Two hundred times a year we need the gear through which a micro servo, stalling at 0.22 N m, closes a robot's gripper. Take heights from the palm's upper face. The palm is 5 mm thick, with a reamed Ø7 hole on the gear's axis; the jaw to be driven has 29 teeth of module 0.7 at 20°, from 0.2 to 6.2 mm up and with its pivot 20.3 mm away. The servo hangs above with its collar ending at 6.1 mm and its shaft at 3.1; its horn has a Ø7.2 hub and an arm that narrows from 6 mm at the axis to 4.9 where it is clipped, 7 mm out, and comes down to 1.9 mm. An M2.5 × 8 screw with a head Ø5 × 2.1 enters from below, and nothing may stick out under the palm. The servo sits loosely in its cradle, so it can't be relied on to keep the gears at their distance.

Since the servo can't hold the centre distance, the palm does. A Ø6.8 spigot, 2.8 mm long, runs in the reamed hole with 0.2 mm of play.

The distance of 20.3 mm gives 29 teeth, the same as the jaw. A stall puts 0.22 / 0.01015 = 22 N on a tooth, about 17 MPa at the root over the 5.2 mm face. Solid PLA bears that. The gear hangs 0.5 mm clear of the palm and 0.4 off the collar, and its face lies within the jaw's.

The horn's pocket is 3.8 mm deep and leaves 1.6 mm to the tooth roots at the corners of the clipped arm. Five crush ribs centre the horn. The screw clamps the remaining 4.2 mm, with 2.6 mm of thread in the shaft, and its head stays inside the palm's hole.

It is printed flat with the spigot upward, which puts the pocket underneath, so its roof is bridged across the narrow way.

The part in FreeCAD (millimetres):

```python
"""Gripper gear, upside down as it prints: z = 0 is its face toward the servo, 5.7 mm above the palm, and +z points down into the palm."""

from math import acos, atan, cos, degrees, pi, radians, sin, tan
import FreeCAD as App
import Part
from FreeCAD import Vector

RUN = 0.3  # between printed faces that slide
FLOAT = 0.4  # end play at a thrust face
PASS = 0.6  # between pieces that pass without touching
SEAT = 0.2  # a side, round a key or peg, and round a horn between its ribs
JOURNAL = 0.2  # on the diameter, in a drilled or reamed bore
LEAD_IN = 0.4
TOOTH_END = 0.3
LAYER = 0.2
RIB_W, RIB_BITE, RIB_RAMP = 1.5, 0.04, 0.8
HUB_RIBS = (75, 180, 285)
HORN_HUB_D, HORN_TIP_D, HORN_ROOT_W = 7.2, 3.8, 6
HORN_TOP = 4.2
HORN_LONG = 16.5
HORN_SHORT = 7
HORN_FLANK = HORN_LONG - HORN_TIP_D / 2  # where the straight flanks end
HORN_POCKET = HORN_TOP - FLOAT
HORN_CLEAR = 2.9
PALM_HOLE = 7
JAW_MODULE = 0.7
JAW_TEETH = 29
JAW_BACKLASH = 0.2
GEAR_T = 5.2
SPIGOT_D, SPIGOT_L = PALM_HOLE - JOURNAL, 2.8  # the gear runs in the palm's hole, which holds its distance from the jaw
Z = Vector(0, 0, 1)


def polar(r, angle, z=0):
    return Vector(r * cos(radians(angle)), r * sin(radians(angle)), z)


def polygon(points):
    return Part.Face(Part.makePolygon(points + points[:1]))


def spur_gear(module, teeth, backlash, face):
    """Involute teeth of 20 degrees with chamfered ends, on their root circle: one at the angle 0."""
    pitch = module * teeth / 2
    base, root, tip = pitch * cos(radians(20)), pitch - 1.25 * module, pitch + module
    step = 360 / teeth

    def half(r):
        involute = [tan(a) - a for a in (radians(20), acos(min(base / r, 1)))]
        return degrees((pi * module - backlash) / 4 / pitch + involute[0] - involute[1])

    edges = []
    for k in range(teeth):
        a = k * step
        rise = [polar(r, a - half(r)) for r in (base, pitch, tip)]
        fall = [polar(r, a + half(r)) for r in (tip, pitch, base)]
        start, end = polar(root, a - half(base)), polar(root, a + half(base))
        following = polar(root, a + step - half(base))
        edges += [
            Part.LineSegment(start, rise[0]).toShape(),
            Part.Arc(*rise).toShape(),
            Part.LineSegment(rise[2], fall[0]).toShape(),
            Part.Arc(*fall).toShape(),
            Part.LineSegment(fall[2], end).toShape(),
            Part.Arc(end, polar(root, a + step / 2), following).toShape(),
        ]
    gear = Part.Face(Part.Wire(edges)).extrude(Vector(0, 0, face))
    for z, way in ((0, 1), (face, -1)):
        corner = polygon([
            Vector(tip - TOOTH_END, 0, z),
            Vector(tip + TOOTH_END, 0, z),
            Vector(tip + TOOTH_END, 0, z + 2 * way * TOOTH_END),
        ])
        gear = gear.cut(corner.revolve(Vector(0, 0, 0), Z, 360))
    return gear


def short_horn(reach, grow, depth):
    """Hub and tapered arm along +x; a short horn is the long one clipped."""
    root, tip = HORN_ROOT_W / 2 + grow, HORN_TIP_D / 2 + grow
    x = reach + grow
    end = root - (root - tip) * x / HORN_FLANK
    arm = polygon([Vector(0, -root, 0), Vector(x, -end, 0), Vector(x, end, 0), Vector(0, root, 0)])
    hub = Part.makeCylinder(HORN_HUB_D / 2 + grow, depth)
    return hub.fuse(arm.extrude(Vector(0, 0, depth)))


def make_rib(length):
    """A rib that bites into a face on x = 0, from a wall on the +x side; it runs along z, with a ramp at z = 0."""
    section = [(-RIB_BITE, RIB_RAMP), (RUN, 0), (PASS, 0), (PASS, length), (-RIB_BITE, length)]
    return polygon([Vector(x, -RIB_W / 2, z) for x, z in section]).extrude(Vector(0, RIB_W, 0))


def horn_pocket(reach, depth=HORN_POCKET):
    """Seat for a horn, rising from the face on z = 0 that looks at the servo: three ribs grip the hub, and two the end of the arm."""
    taper = (HORN_ROOT_W - HORN_TIP_D) / 2 / HORN_FLANK
    x = reach - RIB_W / 2
    rib = make_rib(depth - LEAD_IN)
    mouth = Part.makeCone(HORN_HUB_D / 2 + SEAT + LEAD_IN, HORN_HUB_D / 2 + SEAT, LEAD_IN)
    pocket = short_horn(reach, SEAT, depth).fuse(mouth).removeSplitter()
    hub = [App.Placement(polar(HORN_HUB_D / 2, angle, LEAD_IN), App.Rotation(Z, angle)) for angle in HUB_RIBS]
    flanks = [
        App.Placement(
            Vector(x, way * (HORN_ROOT_W / 2 - taper * x), LEAD_IN),
            App.Rotation(Z, way * (90 - degrees(atan(taper)))),
        )
        for way in (1, -1)
    ]
    for place in hub + flanks:
        pocket = pocket.cut(rib.transformed(place.toMatrix()))
    return pocket


def bridged_hole(depth, floor):
    """The screw's hole through the roof of a horn pocket that prints mouth down: its first two layers bridge the hole as a slot and as a square."""
    d, head = HORN_CLEAR, HORN_HUB_D + 2 * SEAT
    slot = Part.makeCylinder(head / 2, LAYER, Vector(0, 0, depth)).common(
        Part.makeBox(d, 2 * head, LAYER, Vector(-d / 2, -head, depth))
    )
    square = Part.makeBox(d, d, 2 * LAYER, Vector(-d / 2, -d / 2, depth))
    hole = Part.makeCylinder(d / 2, floor, Vector(0, 0, depth))
    return slot.fuse(square).removeSplitter().fuse(hole).removeSplitter()


spigot = Part.makeCylinder(SPIGOT_D / 2, SPIGOT_L, Vector(0, 0, GEAR_T))
spigot = spigot.makeChamfer(TOOTH_END, [e for e in spigot.Edges if e.CenterOfMass.z > GEAR_T + SPIGOT_L - 0.01])

gear = spur_gear(JAW_MODULE, JAW_TEETH, JAW_BACKLASH, GEAR_T).fuse(spigot).removeSplitter()
gear = gear.cut(horn_pocket(HORN_SHORT))
gear = gear.cut(bridged_hole(HORN_POCKET, GEAR_T + SPIGOT_L - HORN_POCKET))

result = gear.removeSplitter()
Part.show(result)
```
